- Four of these hang the shelf of a pot rack from two steel loops, two legs to a loop, one to the front and one to the back.
- Datum: the loop's axis, which runs along x; y across, z up.
- Upper end: the loop, 54 mm outside and 18 wide. The opposite leg needs the other half of its underside.
- Lower end: the outer face of the shelf's frame, upright at y = -220, from z = -259 to -241. An M5 screw passes through at z = -251.
- Pots stand on the shelf under the leg and need room, above all near the frame.
- Worst load: 42 N down at the screw. The shelf keeps the foot from moving inward.
- Nothing may stand out beyond y = -250.
- Indoor kitchen use; no press tools; 12,000 a year.

A straight strut would be the strongest shape, but it cuts across the pots. An ogee rises upright from the frame, turns in over the shelf and bows out 59 mm from the straight line. That bow sets the thickness: 58 N along the line x 59 mm, over 18.75 mm³, gives about 180 MPa. Flat bar of 18 x 2.5 in S355 holds that at half its yield.

Two open bends, with centre-line radii of 77 and 105, run tangent into the straights, so simple formers make them.

The foot is straight for 61 mm and lies flat on the frame. Its 6 mm hole leaves an M5 screw room for the powder coat. The last 6 mm at the top is straight and points at the loop's axis, 15 degrees from the vertical, so a square-cropped end fits the curve closely enough to weld.

The model, in CadQuery:

```python
"""Bracket leg."""

from math import cos, radians, sin
import cadquery as cq

BAR_W = 18
STRAP_T = 2.5
FRAME_W = 440
BOLT_HOLE, BOLT_Z = 6, 8  # for M5, with room for the coat
PIN_RISE = 259
COLLAR_D = 54
NECK_L = 6
WAIST_R, KNEE_R, NECK_SLOPE, ARM_SLOPE = 105, 77, 15, 78


def sind(angle):
    return sin(radians(angle))


def cosd(angle):
    return cos(radians(angle))


FOOT_Y = FRAME_W / 2 + STRAP_T


def bracket_leg_route():
    """From the front foot over knee, arm and waist to the neck, which stands square on the collar, whose axis is x."""
    foot_y, neck = FOOT_Y - STRAP_T / 2, COLLAR_D / 2 + NECK_L
    knee = (KNEE_R * (1 - cosd(ARM_SLOPE)), KNEE_R * sind(ARM_SLOPE))
    waist = (WAIST_R * (cosd(NECK_SLOPE) - cosd(ARM_SLOPE)),
             WAIST_R * (sind(ARM_SLOPE) - sind(NECK_SLOPE)))
    arm = (foot_y - neck * sind(NECK_SLOPE) - waist[0] - knee[0]) / sind(ARM_SLOPE)
    foot = PIN_RISE - neck * cosd(NECK_SLOPE) - waist[1] - arm * cosd(ARM_SLOPE) - knee[1]
    return (
        cq.Workplane("YZ")
        .moveTo(-foot_y, -PIN_RISE)
        .polarLine(foot, 90)
        .tangentArcPoint(knee)
        .polarLine(arm, 90 - ARM_SLOPE)
        .tangentArcPoint(waist)
        .polarLine(NECK_L, 90 - NECK_SLOPE)
        .wire()
    )


leg = (
    cq.Workplane("XY", origin=(0, -(FOOT_Y - STRAP_T / 2), -PIN_RISE))
    .rect(BAR_W, STRAP_T)
    .sweep(bracket_leg_route())
)
bolt_hole = (
    cq.Workplane("XZ")
    .center(0, BOLT_Z - PIN_RISE)
    .circle(BOLT_HOLE / 2)
    .extrude(FOOT_Y)
)

result = leg.cut(bolt_hole)
```
